Design the planet gear for the slow stage of a robot joint, 9,000 a year. It meshes with a central sun of 18 teeth and a fixed ring of 72, both of module 0.5 and 20°, with its own axis 11.25 mm from theirs. It runs on a needle cage of 4 × 7 × 7 mm over a hardened 4 mm pin, between steel washers 7.6 mm apart. At peak each mesh pushes with 400 N, so the bearing carries 800 N, at up to 140 rpm in grease. Tooth and needle play together may let the carrier turn by 15 arcmin at most.

The centre distance asks for 2 × 11.25 / 0.5 - 18 = 27 teeth. A width of 7.5 mm leaves 0.1 mm of end play between the washers. The root then sees 400 / (7.5 × 0.5 × 0.35) = 305 MPa.

The needles roll directly in the bore, so the gear needs a hard surface there as well as on its teeth. I use 16MnCr5, hobbed and case hardened 0.2 mm deep, with the bore ground to 7.01 mm. There are 2.6 mm of steel between bore and tooth roots.

Play comes from two places. The teeth are thinned by 0.03 mm, which lets the carrier move 0.03 / 11.25 rad, or 9 arcmin. The needles' 0.01 mm adds 3. Together that is 12 arcmin.

The model, in FreeCAD:

```python
"""Output planet."""

import math

import FreeCAD as App
import Part
from FreeCAD import Vector

EDGE = 0.2
PRESSURE_ANGLE = 20
OUT_MODULE = 0.5
OUT_PLANET = 27
OUT_FACE = 7.5
OUT_BACKLASH = 0.03
OUT_NEEDLES = (4, 7, 7)
NEEDLE_PLAY = 0.01  # the planet's bore is G6, and its pin a needle roller to DIN 5402, which is 0.002 under size at most
OUT_PLANET_D = OUT_MODULE * (OUT_PLANET + 2)
OUT_PLANET_BORE = OUT_NEEDLES[1] + NEEDLE_PLAY
OUTPUT_PLANET = ([(OUT_PLANET_D, 0, EDGE), (OUT_PLANET_D, OUT_FACE, EDGE)], [(OUT_PLANET_BORE, 0, 0.1), (OUT_PLANET_BORE, OUT_FACE, 0.1)])


def polar(radius, angle):
    return Vector(radius * math.cos(math.radians(angle)), radius * math.sin(math.radians(angle)), 0)


def contours(outside, inside):
    """The outside and the inside of a turned shape as (radius, height), with the chamfers drawn out."""
    corners = [*outside, *inside[::-1]]
    points = [Vector(c[0] / 2, 0, c[1]) for c in corners]
    drawn = []
    for k, (corner, p) in enumerate(zip(corners, points)):
        beside = (points[k - 1], points[(k + 1) % len(points)])
        drawn.append([p + (q - p).normalize() * corner[2] for q in beside] if len(corner) > 2 else [p])
    outer, inner = ([(p.x, p.z) for some in part for p in some] for part in (drawn[:len(outside)], drawn[len(outside):]))
    return outer, inner[::-1]


def section(outside, inside):
    outer, inner = contours(outside, inside)
    points = [Vector(r, 0, z) for r, z in [*outer, *inner[::-1]]]
    return Part.Face(Part.makePolygon(points + points[:1]))


def flank(module, teeth, shift, backlash, root, tip, steps=4):
    """One flank of the tooth that stands on +x, from root to tip, as (radius, degrees)."""
    alpha = math.radians(PRESSURE_ANGLE)
    base = module * teeth / 2 * math.cos(alpha)
    half = (math.pi / 2 + 2 * shift * math.tan(alpha) - backlash / module) / teeth + math.tan(alpha) - alpha
    first, last = (math.sqrt(max((r / base) ** 2 - 1, 0)) for r in (root, tip))
    rolls = [first + (last - first) * k / steps for k in range(steps + 1)]
    return [(base * math.hypot(1, t), math.degrees(half - t + math.atan(t))) for t in rolls]


def toothed(module, teeth, shift=0, backlash=0, dedendum=1.25, addendum=1.1):
    """The outline of a spur gear; the turned blank trims its tips."""
    root, tip = module * (teeth / 2 + shift - dedendum), module * (teeth / 2 + shift + addendum)
    side = flank(module, teeth, shift, backlash, root, tip)
    (foot, wide), step = side[0], 360 / teeth
    edges = []
    for at in (k * step for k in range(teeth)):
        rising = [polar(r, at - a) for r, a in side]
        falling = [polar(r, at + a) for r, a in side[::-1]]
        if foot > root + 0.001:
            edges.append(Part.makeLine(polar(root, at - wide), rising[0]))
        for points in (rising, falling):
            curve = Part.BSplineCurve()
            curve.interpolate(points)
            edges.append(curve.toShape())
            if points is rising:
                edges.append(Part.makeLine(rising[-1], falling[0]))
        if foot > root + 0.001:
            edges.append(Part.makeLine(falling[-1], polar(root, at + wide)))
        edges.append(Part.makeLine(polar(root, at + wide), polar(root, at + step - wide)))
    return Part.Face(Part.Wire(edges))


blank = section(*OUTPUT_PLANET).revolve(Vector(0, 0, 0), Vector(0, 0, 1), 360)
blank.rotate(Vector(0, 0, 0), Vector(0, 0, 1), 180)  # the seam lies in a gap between two teeth
gear = toothed(OUT_MODULE, OUT_PLANET, backlash=OUT_BACKLASH).extrude(Vector(0, 0, OUT_FACE))
planet = blank.common(gear)

result = planet
Part.show(result)
```
